Four fasteners hold together a stack of four nylon shells that form a two-pole fuse disconnector, never to be opened again; that makes 200,000 a year. Each passes through a straight row of holes, 3.72 mm at the narrowest, and bears on two flat lands 48.2 mm apart. The lands are the floors of counterbores 5.7 mm across and 2.4 mm deep, and nothing may stand out of them, since further units can lie flat against the sides. When a terminal is tightened, the shells are pushed apart with up to 160 N on one fastener. The nylon must not be crushed or cracked in closing, and the air is that of an indoor cabinet.

A solid rivet this long would swell in its holes and need a heavy blow to head it, with nylon underneath. A tube only has to be flared at its ends. I cut it from drawn brass, 3.6 across with a 0.3 wall, annealed after the last draw, and nickel-plate it. Flaring stretches the rim from 3.3 across at mid-wall to 4.8, or by 45%: annealed brass is ductile enough for that, but brass left hard from drawing would split.

The wall's section is 3.1 mm², so 160 N gives 51 MPa. The flares are 4.8 across and bear on about 7.2 mm² of land around the hole: 160 / 7.2 = 22 MPa on the nylon. They are 0.3 thick, so they lie 2.1 below the outer face. The inner edge of each flare is rounded by 0.25. Set, the rivet is 48.8 long.

The part in CadQuery (millimetres):

```python
"""Rivet."""

import cadquery as cq

POLE = 26.5
RIVET_D = 3.6
RIVET_WALL = 0.3
RIVET_HEAD = 4.8
SINK = 2.4
RIVET_GRIP = 2 * (POLE - SINK)

inner, end = RIVET_D / 2 - RIVET_WALL, RIVET_GRIP / 2

result = (
    cq.Workplane("XZ")
    .polyline(
        [
            (inner, -end - RIVET_WALL),
            (RIVET_HEAD / 2, -end - RIVET_WALL),
            (RIVET_HEAD / 2, -end),
            (RIVET_D / 2, -end),
            (RIVET_D / 2, end),
            (RIVET_HEAD / 2, end),
            (RIVET_HEAD / 2, end + RIVET_WALL),
            (inner, end + RIVET_WALL),
        ]
    )
    .close()
    .revolve(360, (0, 0), (0, 1))
    .edges("%CIRCLE")
    .edges(cq.selectors.RadiusNthSelector(0))
    .fillet(0.25)
)
```
